This is the outer half of a clamp that grips a Ø20 carbon arm and also holds a landing leg, which crews must be able to pull out and replace. With x forward along the arm's axis, y outboard and z up, the inner half ends just short of y 0, is 40 long and 31 high, and offers M3 threads at x ±15, z 12.6 and at x −15, 0 and 15, z −12.6; the leg is a Ø6 carbon rod whose axis lies at y 14.5, passes x 2.4, z 4 and runs down and forward at 32.3° to z. A hard landing puts 11.8 N m into the leg where it leaves the clamp, the rotor's 48 N lifts the arm 304 mm ahead, and the root of the wing, which crews slide off outboard after undoing one hand screw, stands at y 23; 150 a year, outdoors.

The leg governs the shape. Its socket starts at z 4 and leaves the bottom face 23 mm further on, which spreads 11.8 N m to a peak of about 22 MPa on the rod's side. Aluminium 6061-T6 takes that easily. The socket passes the arm's bore with 1.5 mm of metal between and leaves 4 mm outside, enough thread for a short M3 set screw that releases the leg. That screw faces the wing's root across 1.5 mm, so the wing comes off before a key can reach it.

The cap reaches out to y 21.5 to cover the leg, but its screw ears are cut down to y 8 so that short screws reach. The socket fills the lower front corner, so the fourth screw uses the thread at x 0 instead of x 15. The inner face stops at y 0.3, so the halves close on the tube before they touch.

It is milled in two set-ups, and the slanted socket is drilled in a jig.

The model, in build123d:

```python
"""Front left cap."""

from build123d import *

X = Vector(1, 0, 0)
Y = Vector(0, 1, 0)
CUT = Mode.SUBTRACT
ARM_Y = 212
ARM_D = 20
FRONT_DROOP = 7.3
FRONT_ARM = Pos(146, ARM_Y, 271) * Rot(0, FRONT_DROOP, 0)
CLAMP_L = 40
CLAMP_H = 31
CLAMP_CAP = 21.5
CLAMP_EAR = 8
CLAMP_RIB = 18
CLAMP_SLIT = 0.6
CLAMP_ROW, CLAMP_PITCH, EAR_CORNER = 12.6, 15, 3.5
CAP_SCREWS = [[(-CLAMP_PITCH, CLAMP_ROW), (CLAMP_PITCH, CLAMP_ROW), (-CLAMP_PITCH, -CLAMP_ROW), (x, -CLAMP_ROW)] for x in (0, CLAMP_PITCH)]
CAP_EARS = [[(-27, 3.5)], [(-27, -11.5), (11.5, 27)]]
LEG_D = 6
LEG_Y = 226.5
LEG_TOP = 4
LEG_SCREW_IN = 12
FRONT_FOOT, FRONT_RAKE, REAR_FOOT, REAR_RAKE = 277, 25, -267.5, -32.5
CLEAR = {2: 2.4, 2.2: 2.5, 2.5: 2.9, 2.9: 3.3, 3: 3.4, 4: 4.5}


def corners(x0, x1, y0, y1):
    return [(x0, y0), (x1, y0), (x1, y1), (x0, y1)]


def plan(points, radius=0.0, plane=Plane.XY):
    """A polygon with rounded corners, as a sketch on a plane."""
    turn = sum(a[0] * b[1] - b[0] * a[1] for a, b in zip(points, [*points[1:], points[0]]))
    with BuildSketch(plane) as sketch:
        Polygon(*(points if turn > 0 else points[::-1]), align=None)
        if radius:
            fillet(sketch.vertices(), radius)
    return sketch.sketch


def side_plane(y):
    """Sketch plane at y with x forward and its second axis up; it looks toward -y."""
    return Plane.XZ.offset(-y)


def block(x0, x1, y0, y1, z0, z1, mode=Mode.ADD):
    add(Solid.make_box(x1 - x0, y1 - y0, z1 - z0, Plane((x0, y0, z0))), mode=mode)


def pin(at, along, d, length):
    return Solid.make_cylinder(d / 2, length, Plane(at, z_dir=along))


def bore(at, along, d, depth):
    add(pin(at, along, d, depth), mode=CUT)


LEGS = [Pos(x, LEG_Y, 0) * Rot(0, -rake, 0) for x, rake in ((FRONT_FOOT, FRONT_RAKE), (REAR_FOOT, REAR_RAKE))]


def leg_in_clamp(arm, leg):
    """Where the leg's line meets the floor of its socket, and the way out, in the arm's frame."""
    local = Plane(arm.inverse() * leg)
    return local.origin + local.z_dir * ((LEG_TOP - local.origin.Z) / local.z_dir.Z), -local.z_dir


def leg_screw(arm, leg):
    """Where the set screw that holds the leg enters the cap."""
    top, out = leg_in_clamp(arm, leg)
    return top + out * LEG_SCREW_IN + Y * (CLAMP_CAP - top.Y)


def lower_ears(end):
    return [plan(corners(x0, x1, -CLAMP_RIB / 2 - 10, -CLAMP_RIB / 2), EAR_CORNER, side_plane(CLAMP_CAP)) for x0, x1 in CAP_EARS[end]]


end = 0
arm = FRONT_ARM

top, out = leg_in_clamp(arm, LEGS[end])
with BuildPart() as cap:
    block(-CLAMP_L / 2, CLAMP_L / 2, CLAMP_SLIT / 2, CLAMP_CAP, -CLAMP_H / 2, CLAMP_H / 2)
    block(-CLAMP_L / 2, CLAMP_L / 2, CLAMP_EAR, CLAMP_CAP, CLAMP_RIB / 2, CLAMP_H / 2, CUT)
    for ear in lower_ears(end):
        extrude(ear, CLAMP_CAP - CLAMP_EAR, dir=-Y, mode=CUT)
    bore((-CLAMP_L / 2, 0, 0), X, ARM_D, CLAMP_L)
    for x, z in CAP_SCREWS[end]:
        bore((x, 0, z), Y, CLEAR[3], CLAMP_EAR)
    bore(top, out, LEG_D, CLAMP_H)
    bore(leg_screw(arm, LEGS[end]), -Y, 3, CLAMP_CAP - top.Y)

result = cap.part
```
